Keep light out of the joint between a camera's mounting plate and the roof of a dark chamber, in which exposures last ten minutes.

- The roof is moulded plastic and not truly flat. Its opening is 122 x 64 mm with 24 mm corner radii, centred 29 mm to the right of the optical axis.
- The aluminium plate is screwed down until it touches the roof. Its underside has a groove round the opening, on the same centre: 138 x 80 mm outside with 32 mm corners, 124 x 66 mm inside with 25 mm corners, 3.5 mm deep.
- The seal fills the groove's depth and presses on the roof all round, without lifting the plate or bending the roof.
- It stays in the groove while the plate is turned over and fitted.
- Indoors, 10 to 40 °C; no movement after assembly.
- One per cabinet, 1,000 cabinets a year.

A light seal on an uneven moulded roof needs a soft material with some travel. This is black open-cell foam, cut as one closed ring on a steel-rule die, so there is no butt joint for light to pass.

The foam is 5 mm thick in a groove 3.5 mm deep. With the plate down on the roof it is squeezed by 1.5 mm, or 30%, whatever the screws' torque, and it can still expand into low spots.

The ring is 137 x 79 mm outside and 125 x 67 mm inside. Its 6 mm web leaves 0.5 mm to each wall of the 7 mm groove, so it drops in without stretching and has room to bulge.

Foam of 2.5 kPa at 30% presses with about 359 mm x 6 mm x 0.0025 N/mm² = 5.4 N in all, too little to bend the roof. Adhesive on the plate's side holds the ring during fitting.

The part in OpenSCAD (millimetres):

```openscad
// Plate gasket.

$fn = 96;

FOAM = 5;
HATCH = [122, 64];  // under the top plate, with a seal round it
HATCH_X = 29;
HATCH_GROOVE = [1, 8];

// A rounded rectangle, grown by out.
module frame(x, z, width, height, out = 0, radius = 6) {
    translate([x, z])
        offset(r = radius + out)
            square([width - 2 * radius, height - 2 * radius], center = true);
}

// The hatch about the optical axis, grown by out.
module hatch(out = 0) {
    frame(HATCH_X, 0, HATCH[0], HATCH[1], out, radius = 24);
}

linear_extrude(height = FOAM)
    difference() {
        hatch(HATCH_GROOVE[1] - 0.5);
        hatch(HATCH_GROOVE[0] + 0.5);
    }
```
